This link joins a robot's elbow to its wrist. The datum is the wrist centre, where the roll axis crosses the tilt axis. A roll reducer meets the link 880 mm behind it, with a 248 mm pilot and twelve M10 threads on a 270 mm circle. The tilt reducer's case, 222 mm across, seats 162 mm to one side, with a 170 mm pilot and sixteen M8 on a 203 mm circle. Its motor, 165 mm over the corners, lies parallel to it 340 mm behind and drives it by a belt on the outer side. There the motor's plate takes four M8, 148 x 146 mm apart, the input's bearing cartridge a 76 mm bore and four M6 on a 98 mm circle, and the belt cover eight M6. A cable bracket sits on the opposite side, 126 mm from the centre line and 452 mm behind the datum, on two M8 64 mm apart. The wrist's back swings in front within a radius of 135 mm, and its flank is 105 mm from the centre line on the reducer's side. The wrist weighs 50 kg, and the 200 kg load's centre is 590 mm beyond the datum. Roll torque peaks at 3,300 N m. 300 a year, in a dry hall.

Weight out here loads every joint behind it, so I cast the link hollow in A356; the same shape in iron would weigh 2.6 times as much. Sand cores suit 300 a year.

The body is a tube that narrows from 296 mm at the flange to 216 mm, where its wall is 12 mm. Carrying load and wrist, the narrow part sees about 8 MPa, so casting and stiffness set the wall; the openings raise the stress locally.

In front only a side arm goes on, past the wrist. Its inner face is milled at 108 mm, which leaves 3 mm beside the wrist's flank. A 184 mm bore across the tube takes the motor, and one outer face at 192 mm carries motor, bearing cartridge and cover.

The flange screws go in from the front through twelve cored pockets onto milled seats, with 30 mm of metal under them. At about 45 kN each they hold 12 × 45 × 0.15 × 0.135 = 10.9 kN m, three times the peak. Under each head goes a hardened washer, 25 mm across and 4 mm thick: it presses on the A356 with 114 MPa, where a bare head would sink in at over 400 MPa.

The model, in build123d:

```python
"""Forearm."""

import math
from bisect import bisect
from collections import namedtuple
from functools import cache
from itertools import accumulate
from build123d import *

UP = (0, 0, 1)
DOWN = (0, 0, -1)
REAR = (1, 0, 0)
FAR = (0, 1, 0)
NEAR = (0, -1, 0)
ORIGIN = (0, 0, 0)
PITCH = {3: 0.5, 4: 0.7, 5: 0.8, 6: 1, 8: 1.25, 10: 1.5, 12: 1.75, 16: 2, 20: 2.5, 24: 3}  # ISO 261 coarse
CLEAR = {3: 3.4, 4: 4.5, 5: 5.5, 6: 6.6, 8: 9, 10: 11, 12: 13.5, 16: 17.5, 20: 22}  # ISO 273 medium
STOCK = 3
DRAFT = 1.5
LEAD_IN = 1
Seat = namedtuple("Seat", "name at way d depth island mouth", defaults=(0, 0))  # round pocket with its floor at "at"; mouth: height of a fit's lead-in
Flat = namedtuple("Flat", "name at way w h depth")  # faced pad
Slot = namedtuple("Slot", "name at way along length width depth")  # with round ends
Scallops = namedtuple("Scallops", "name points way at d depth")  # seats behind a flange, cut from its rim by a disc of that diameter with its centre on each point
Holes = namedtuple("Holes", "name points way d depth kind fine", defaults=("drill", None))  # kind: drill, deep, tap, ream or sink; fine: a pitch that is not the coarse one


def frame(at, way=UP, x=None):
    return Plane(origin=at, z_dir=way, x_dir=x or (FAR if abs(Vector(way).X) > 0.99 else REAR)).location


def spot(place, *point):
    return (place * Pos(*point)).position


def heading(place, *way):
    return spot(place, *way) - place.position


def polar(radius, angle):
    return radius * math.cos(math.radians(angle)), radius * math.sin(math.radians(angle))


def circle(at, way, d, count, start=0):
    """Points on a bolt circle; count may be a list of angles."""
    angles = count if isinstance(count, list) else [360 * k / count for k in range(count)]
    return [spot(frame(at, way), *polar(d / 2, start + a)) for a in angles]


FOREARM_L = 1200
Reducer = namedtuple("Reducer", "d flange pilot rear carrier height ring case output pin zero", defaults=(None,))
ROLL = Reducer(296, 100, 248, 9, 236, 108, 163, (270, 12, 10, 15), [(200, 12, 12, 15)], (200, 0), (262, 0))  # the roll reducer
WRIST = Reducer(222, 55, 170, 9, 150, 62, 73, (203, 16, 8, 11.25), [(112, 12, 10, 15)], (112, 180), (164, 90))  # the tilt reducer; only the sizes of its case are used here
PIN_D, PIN_L, PIN_HOLE = 8, 24, 8.5  # clocking pins, ISO 2338, half their length in the reducer; the pilot does the centring
CORD = 3
GROOVE_DEPTH = 2.4
PLUG_THREAD, PLUG_PITCH = 10, 1  # screw plugs to DIN 908
KEEPER_CIRCLE = 98
BULKHEAD_D = 20
CASE_4_X = -320
FOREARM_END = FOREARM_L + CASE_4_X
FOREARM_ROWS = [(146, 112, 180, -96, 96, 3), (190, 50, 180, -106, 106, 2.6), (260, -62, 165, -114, 114, 2.3), (350, -114, 140, -119, 119, 2.1), (490, -114, 118, -114, 114, 2),
                (640, -108, 108, -108, 108, 2), (740, -114, 114, -114, 114, 2), (795, -124, 124, -124, 124, 2), (830, -135, 135, -135, 135, 2), (860, -146, 146, -146, 146, 2)]
FOREARM_ROOM = [(168, 102, 160, -80, 80, 2.8), (205, 60, 160, -90, 90, 2.5), (270, -50, 150, -100, 100, 2.2), (350, -101, 127, -107, 107, 2.1), (490, -102, 106, -102, 102, 2),
                (640, -96, 96, -96, 96, 2), (740, -101, 101, -101, 101, 2), (820, -104, 104, -104, 104, 2), (900, -105, 105, -105, 105, 2)]
FOREARM_SEAT_X, SEAT_STOCK, SEAT_R, POCKET_D, POCKET_L = 850, 2, 122, 38, 62  # the seats reach in to this radius
SCALLOP_D, SCALLOP_W = 70, 5  # no tool reaches the seats from the front, so they run out a little beside their pockets
BELT_PITCH = 8
BELT_TEETH = 115
PULLEY_TEETH = 30
MOTOR_5_X = BELT_PITCH * (BELT_TEETH - PULLEY_TEETH) / 2
NOSE_R, NOSE_Y, NOSE_BORE = 123, -122, 184
SIDE_R, SIDE_L, SIDE_Y, CASE_5_Y = 128, 346, (108, 192), 162
FOREARM_PAD_Y = -126
COVER_SCREWS = [(x, z) for x in (10, 173, 336) for z in (-117, 117)] + [(-117, 0), (SIDE_L + 117, 0)]
MOTOR_PLATE_SCREWS = [(x, y) for x in (-74, 74) for y in (-73, 73)]
CARTRIDGE_D = 76
CARTRIDGE_RING = 80
Bracket = namedtuple("Bracket", "x0 x1 foot holes leg width skew leg_holes hole_d bend", defaults=(44, 0, None, CLEAR[8], 8))
HARD_BEND = 14
BRACKET_SCREW = 8
BRACKETS = {"Arm bracket": Bracket(-22, 22, 146, [(0, 35), (0, 125)], 165, skew=22),
            "Loop bracket": Bracket(-34, 22, 76, [(-11, 30), (11, 30), (-22, 64), (0, 64)], 275, skew=50, bend=HARD_BEND),
            "Side bracket": Bracket(-48, 48, 52, [(-32, 32), (32, 32)], 130),
            "Cheek bracket": Bracket(-120, 22, 92, [(x, y) for x in (-105, -84) for y in (28, 78)], 145),
            "Tail bracket": Bracket(-22, 170, 54, [(112, 28), (156, 28)], 125),
            "Short bracket": Bracket(-22, 22, 44, [(-11, 30), (11, 30)], 70),
            "Deck bracket": Bracket(-22, 22, 47, [(-11, 35), (11, 35)], 55),
            "Air bracket": Bracket(-52, 52, 40, [(-30, 28), (30, 28)], 100, 104, 0, [(-34, 76, BULKHEAD_D + 0.5), (-4, 76, BULKHEAD_D + 0.5)]),
            "Wrist stay": Bracket(-16, 16, 56, [(0, 28), (0, 46)], 230, 32, -15, hole_d=CLEAR[6], bend=HARD_BEND)}
FOREARM_BRACKET = frame((MOTOR_5_X + 80, FOREARM_PAD_Y, 0), NEAR, DOWN)


def bracket_screws(name, place, z=0):
    return [spot(place, x, y, z) for x, y in BRACKETS[name].holes]


def bracket_taps(name, place, depth=15):
    return Holes("bracket screws", bracket_screws(name, place), tuple(round(v) for v in heading(place, *UP)), BRACKET_SCREW, depth, "tap")


def plug_taps(points, way, depth, name="grease plugs"):
    return Holes(name, points, way, PLUG_THREAD, depth, "tap", PLUG_PITCH)


def pin_hole(at, way, d, angle=0, pressed=False):
    """The hole for the clocking pin that stands at that angle on the face opposite."""
    return Holes("clocking pin", circle(at, way, d, [-angle]), way, *((PIN_D, PIN_L / 2, "ream") if pressed else (PIN_HOLE, PIN_L / 2 + 1)))


def bolts(at, way, pattern):
    d, count, _, start = pattern
    return circle(at, way, d, count, start)


def beneath(at, way, depth):
    return Vector(at) - Vector(way) * depth


def fit(name, at, way, d, depth):
    """A bore with a lead-in, from its mouth at "at"."""
    return Seat(name, beneath(at, way, depth), way, d, depth + 0.5, 0, depth)


FOREARM_PLUGS = [(s * 30, SIDE_Y[1], s * 68) for s in (1, -1)]
FOREARM_CUTS = [Flat("cover face", (SIDE_L / 2, SIDE_Y[1], 0), FAR, SIDE_L + 2 * SIDE_R + 20, 2 * SIDE_R + 20, STOCK + 1),
                Seat("O-ring recess", (0, SIDE_Y[1] - GROOVE_DEPTH, 0), FAR, CARTRIDGE_RING + 2 * CORD, GROOVE_DEPTH + 0.1), fit("cartridge bore", (0, SIDE_Y[1] - GROOVE_DEPTH, 0), FAR, CARTRIDGE_D, 23),
                Holes("cartridge screws", circle((0, SIDE_Y[1], 0), FAR, KEEPER_CIRCLE, 4), FAR, 6, 13, "tap"), Holes("cover screws", [(x, SIDE_Y[1], z) for x, z in COVER_SCREWS], FAR, 6, 15, "tap"),
                Holes("motor plate screws", [(MOTOR_5_X + x, SIDE_Y[1], z) for x, z in MOTOR_PLATE_SCREWS], FAR, 8, 17, "tap"), plug_taps(FOREARM_PLUGS, FAR, 26),
                Flat("hub face", (0, SIDE_Y[0], 0), NEAR, 2 * SIDE_R + 16, 2 * SIDE_R + 40, STOCK + 2), Seat("reducer room", (0, CASE_5_Y, 0), NEAR, WRIST.d + 4, CASE_5_Y - SIDE_Y[0] + 1),
                fit("reducer pilot", (0, CASE_5_Y, 0), NEAR, WRIST.pilot, WRIST.rear + 1), Holes("reducer screws", bolts((0, CASE_5_Y, 0), NEAR, WRIST.case), NEAR, 8, 18, "tap"), pin_hole((0, CASE_5_Y, 0), NEAR, WRIST.case[0]),
                Flat("bracket pad", spot(FOREARM_BRACKET, 0, 32, 0), NEAR, 100, 150, STOCK + 1), bracket_taps("Side bracket", FOREARM_BRACKET, 17),
                Seat("flange face", (FOREARM_END, 0, 0), REAR, ROLL.d + 10, STOCK + 1), fit("flange pilot", (FOREARM_END, 0, 0), REAR, ROLL.pilot, ROLL.rear + 1),
                Holes("flange screws", bolts((FOREARM_END, 0, 0), REAR, ROLL.case), REAR, CLEAR[10], FOREARM_END - FOREARM_SEAT_X + 1), pin_hole((FOREARM_END, 0, 0), REAR, ROLL.case[0]),
                Scallops("screw seats", bolts((FOREARM_SEAT_X, 0, 0), REAR, (2 * SEAT_R + SCALLOP_D, *ROLL.case[1:])), REAR, (FOREARM_SEAT_X, 0, 0), SCALLOP_D, SCALLOP_W)]


def chamfered(corners):
    """The corners with each chamfer written out as two."""
    out = []
    for k, c in enumerate(corners):
        if len(c) > 2 and c[2] < 0:
            for other in (corners[k - 1], corners[(k + 1) % len(corners)]):
                share = -c[2] / math.dist(c[:2], other[:2])
                out.append((c[0] + (other[0] - c[0]) * share, c[1] + (other[1] - c[1]) * share))
        else:
            out.append(c)
    return out


def outline(corners):
    corners = chamfered(corners)
    if sum(a[0] * b[1] - a[1] * b[0] for a, b in zip(corners, corners[1:] + corners[:1])) < 0:
        corners = corners[::-1]
    bends = []
    for k, c in enumerate(corners):
        here = Vector(*c[:2])
        back, on = ((Vector(*other[:2]) - here).normalized() for other in (corners[k - 1], corners[(k + 1) % len(corners)]))
        half = math.radians(back.get_angle(on)) / 2
        bends.append([here + back * (c[2] / math.tan(half)), here + (back + on).normalized() * (c[2] / math.sin(half) - c[2]), here + on * (c[2] / math.tan(half))] if len(c) > 2 else [here])
    with BuildSketch() as sketch:
        with BuildLine():
            for k, bend in enumerate(bends):
                assert (bend[0] - bends[k - 1][-1]).dot(Vector(*corners[k][:2]) - Vector(*corners[k - 1][:2])) > 0, f"radii overlap at {corners[k]}"
                Line(bends[k - 1][-1], bend[0])
                if len(bend) > 1:
                    ThreePointArc(*bend)
        make_face()
    return sketch.sketch


def oblong(x0, x1, y0, y1, radius):
    return outline([(x0, y0, radius), (x1, y0, radius), (x1, y1, radius), (x0, y1, radius)])


def turned(profile, at=ORIGIN, way=UP):
    with BuildPart() as body:
        revolve(Plane.XZ * outline(profile), Axis.Z)
    return frame(at, way) * body.part


def rod(d, z0, z1, at=ORIGIN, way=UP, bore=0):
    return turned([(bore / 2, z0), (d / 2, z0), (d / 2, z1), (bore / 2, z1)], at, way)


def slab(sketch, z0, parting, z1, edges=(0, 0)):
    """The sketch drawn both ways from the parting with draft; edges: radii round its lower and upper face."""
    halves = []
    for end, radius in zip((z0, z1), edges):
        if end != parting:
            with BuildPart() as half:
                extrude(sketch, amount=abs(end - parting), dir=UP)
                draft(half.faces().sort_by(Axis.Z)[1:-1], Plane.XY, DRAFT)
                if radius:
                    fillet(half.faces().sort_by(Axis.Z)[-1].edges(), radius)
            halves.append(Pos(0, 0, parting) * (half.part if end > parting else half.part.mirror(Plane.XY)))
    with BuildPart() as body:
        add(halves)
    return body.part


def side_slab(sketch, y0, parting, y1, edges=(0, 0)):
    """A slab whose sketch is a side view (x, z)."""
    return frame(ORIGIN, NEAR) * slab(sketch, -y1, -parting, -y0, edges[::-1])


def prism(sketch, at, way, length):
    with BuildPart() as body:
        extrude(sketch, amount=length, dir=UP)
    return frame(at, way) * body.part


def section(x, y0, y1, z0, z1, n):
    """The outline across X at x. n: 2 an ellipse, 3 fuller. Both halves lean in from the parting by the draft."""
    y, half, edges = (y0 + y1) / 2, (y1 - y0) / 2, []
    for high in (z1, z0):
        lean = math.tan(math.radians(DRAFT)) * abs(high)
        turns = [k * math.pi / 400 for k in range(401)]
        rise = [abs(math.sin(t)) ** (2 / n) if 0 < k < 400 else 0 for k, t in enumerate(turns)]
        fine = [Vector(x, y + (half - lean * r) * math.copysign(abs(math.cos(t)) ** (2 / n), math.cos(t)), high * r) for t, r in zip(turns, rise)]
        run = [0, *accumulate((b - a).length for a, b in zip(fine, fine[1:]))]
        spots = [(bisect(run, s := run[-1] * k / 12) - 1, s) for k in range(1, 12)]
        points = [fine[0], *(fine[i] + (fine[i + 1] - fine[i]) * ((s - run[i]) / (run[i + 1] - run[i])) for i, s in spots), fine[-1]]
        ways = [Vector(0, -lean, way * high).normalized() * (run[-1] / 12) for way in (1, -1)]
        edges.append(Edge.make_spline(points, ways, parameters=list(range(13)), scale=False))
    return Wire(edges)


def flowing(rows, count=22):
    """A smooth solid along X through rows (x, y0, y1, z0, z1, n), lofted at even steps on curves that never overshoot them."""
    steps = [b[0] - a[0] for a, b in zip(rows, rows[1:])]
    rates = [[(v - u) / h for u, v in zip(a, b)] for a, b, h in zip(rows, rows[1:], steps)]
    slopes = [rates[0], *([2 * p * q / (p + q) if p * q > 0 else 0 for p, q in zip(a, b)] for a, b in zip(rates, rates[1:])), rates[-1]]
    sections = []
    for i in range(count):
        s, k = i * sum(steps) / (count - 1), 0
        while k < len(steps) - 1 and s > steps[k]:
            s, k = s - steps[k], k + 1
        t, h = s / steps[k], steps[k]
        sections.append(section(*[(1 + 2 * t) * (1 - t) ** 2 * a + t * (1 - t) ** 2 * h * p + t * t * (3 - 2 * t) * b + t * t * (t - 1) * h * q
                                  for a, b, p, q in zip(rows[k], rows[k + 1], slopes[k], slopes[k + 1])]))
    return Solid.make_loft(sections)


def pilot_hole(cut):
    """Diameter and depth of the drill that makes or prepares a hole."""
    if cut.kind == "tap":
        pitch = cut.fine or PITCH[cut.d]
        return {8: 6.8, 12: 10.2}.get(cut.d, cut.d - pitch), cut.depth + 2.5 * pitch
    return (round(cut.d - 0.3, 1), cut.depth + 2) if cut.kind == "ream" else (cut.d, cut.depth)


def slot_mouth(cut):
    with BuildSketch(Plane(frame(cut.at, cut.way, cut.along))) as mouth:
        SlotOverall(cut.length, cut.width)
    return mouth.sketch


def removed(cut):
    """The solids that a machined feature takes away."""
    if isinstance(cut, Slot):
        return [Solid.extrude(slot_mouth(cut).face(), Vector(cut.way) * -cut.depth)]
    if isinstance(cut, Scallops):
        return [rod(cut.d, -cut.depth, 0, p, cut.way) for p in cut.points]
    if isinstance(cut, Flat):
        return [prism(oblong(-cut.w / 2, cut.w / 2, -cut.h / 2, cut.h / 2, 20), cut.at, cut.way, cut.depth)]
    if isinstance(cut, Seat):
        r, ri = cut.d / 2, cut.island / 2
        outer = [(r, cut.mouth - LEAD_IN), (r + LEAD_IN, cut.mouth), (r + LEAD_IN, cut.depth)] if cut.mouth and not ri else [(r, cut.depth)]
        inner = [(ri - LEAD_IN, cut.depth), (ri - LEAD_IN, cut.mouth), (ri, cut.mouth - LEAD_IN)] if cut.mouth and ri else [(ri, cut.depth)]
        return [turned([(ri, 0), (r, 0), *outer, *inner], cut.at, cut.way)]
    d, depth = pilot_hole(cut)
    tip = 0 if cut.kind == "sink" else d / 2 * math.tan(math.radians(31 if cut.kind == "deep" else 20))
    step = [(d / 2, -cut.depth), (cut.d / 2, -cut.depth)] if d != cut.d else []
    hole = turned([(0, -depth - tip), (d / 2, -depth), *step, (cut.d / 2, 0.5), (0, 0.5)])
    return [frame(p, cut.way) * hole for p in cut.points]


def machine(cuts):
    if cuts:
        add([solid for cut in cuts for solid in removed(cut)], mode=Mode.SUBTRACT)


def side_outline(inset=0):
    with BuildSketch() as sketch:
        with Locations((SIDE_L / 2, 0)):
            SlotCenterToCenter(SIDE_L, 2 * (SIDE_R - inset))
    return sketch.sketch


@cache
def forearm_skin():
    face, band = SIDE_Y[1] + STOCK, FOREARM_SEAT_X - SEAT_STOCK
    with BuildPart() as forearm:
        add(flowing(FOREARM_ROWS))
        add(turned([(0, band), (ROLL.d / 2, band, 1.5), (ROLL.d / 2, FOREARM_END + STOCK), (0, FOREARM_END + STOCK)], way=REAR))
        add(side_slab(side_outline(), SIDE_Y[0] - STOCK, face, face, (8, 0)))
        add(turned([(0, NOSE_Y), (NOSE_R - 8, NOSE_Y, 6), (NOSE_R, -70, 100), (NOSE_R, 130), (0, 130)], (MOTOR_5_X, 0, 0), FAR))
        add(FOREARM_BRACKET * slab(oblong(-54, 54, 4, 58, 8), -36, -36, STOCK))
        add(slab(oblong(MOTOR_5_X + 24, MOTOR_5_X + 58, NOSE_Y + 8, NOSE_Y + 34, 6), 96, 96, NOSE_R + 3, (0, 3)))
    return forearm.part


@cache
def forearm_room():
    with BuildPart() as room:
        add(flowing(FOREARM_ROOM))
        add(rod(NOSE_BORE, NOSE_Y - 20, SIDE_Y[1] + 20, (MOTOR_5_X, 0, 0), FAR))
        add(prism(oblong(60, 330, -113, 113, 16), (0, SIDE_Y[1] - 23, 0), NEAR, 48) - rod(WRIST.d + 26, 100, 200, way=FAR))
    return room.part


def forearm_well():
    """The cast room for the tilt reducer."""
    floor, back = CASE_5_Y - STOCK, CASE_5_Y + WRIST.rear - 2
    return turned([(0, 90), (WRIST.d / 2 - 1, 90), (WRIST.d / 2 - 2, floor), (81, floor), (81, back), (0, back)], way=FAR)


def forearm_pockets():
    """The cored teardrops before the screws of the flange."""
    tip = POCKET_D / 2 - 8
    with BuildPart() as pocket:
        for r, x in ((POCKET_D / 2, 0), (tip, -POCKET_L)):
            with BuildSketch(Plane.YZ.offset(FOREARM_SEAT_X - SEAT_STOCK + x)):
                with Locations((SEAT_R - 1 + r - x / 20, 0)):
                    Circle(r)
        loft()
    return [Rot(ROLL.case[3] + 360 * k / ROLL.case[1], 0, 0) * pocket.part for k in range(ROLL.case[1])]


@cache
def forearm_casting():
    with BuildPart() as forearm:
        add(forearm_skin())
        add(forearm_room(), mode=Mode.SUBTRACT)
        add([forearm_well(), *forearm_pockets()], mode=Mode.SUBTRACT)
    return forearm.part


with BuildPart() as forearm:
    add(forearm_casting())
    machine(FOREARM_CUTS)

result = forearm.part
```
